Two printed plastic side plates, each 4 mm thick, protect the camera on a robot's head when it falls. Near their front and rear ends they need a strut that keeps their inner faces 44 mm apart; an M3 x 10 screw passes through a 3.4 mm hole in each plate into each end of it. A fall on the side of the head may press 235 N along one strut. Make ten a year.

The strut is a plain rod of aluminium 6061-T6, turned to 44 mm so that its square ends set the distance between the plates.

At 6 mm diameter there is 1.5 mm of wall round the M3 threads. The plates are the weaker partner: with the 0.3 mm chamfer, each end bears on a ring from 3.4 to 5.4 mm, or 13.8 mm², and 235 N makes 17 MPa there. A thinner rod would press harder on the plastic. In the threaded section the metal sees only 235 / 21 = 11 MPa.

Each screw reaches 6 mm in, and the threads are 8.5 mm deep, so the heads clamp before the screws bottom. Both ends are alike, and the rod fits either way round.

CAD program (FreeCAD, mm):

```python
"""Guard rod."""

import FreeCAD as App
import Part
from FreeCAD import Vector

M3 = 3
END_THREAD = 8.5
Z = Vector(0, 0, 1)
GUARD_HALF = 22
ROD_D = 6
ROD_BREAK = 0.3


def boss(d, z0, z1):
    return Part.makeCylinder(d / 2, z1 - z0, Vector(0, 0, z0), Z)


rod = boss(ROD_D, -GUARD_HALF, GUARD_HALF)
rims = [e for e in rod.Edges if isinstance(e.Curve, Part.Circle)]
rod = rod.makeChamfer(ROD_BREAK, rims)

result = rod.cut([
    boss(M3, GUARD_HALF - END_THREAD, GUARD_HALF),
    boss(M3, -GUARD_HALF, -GUARD_HALF + END_THREAD),
])
Part.show(result)
```
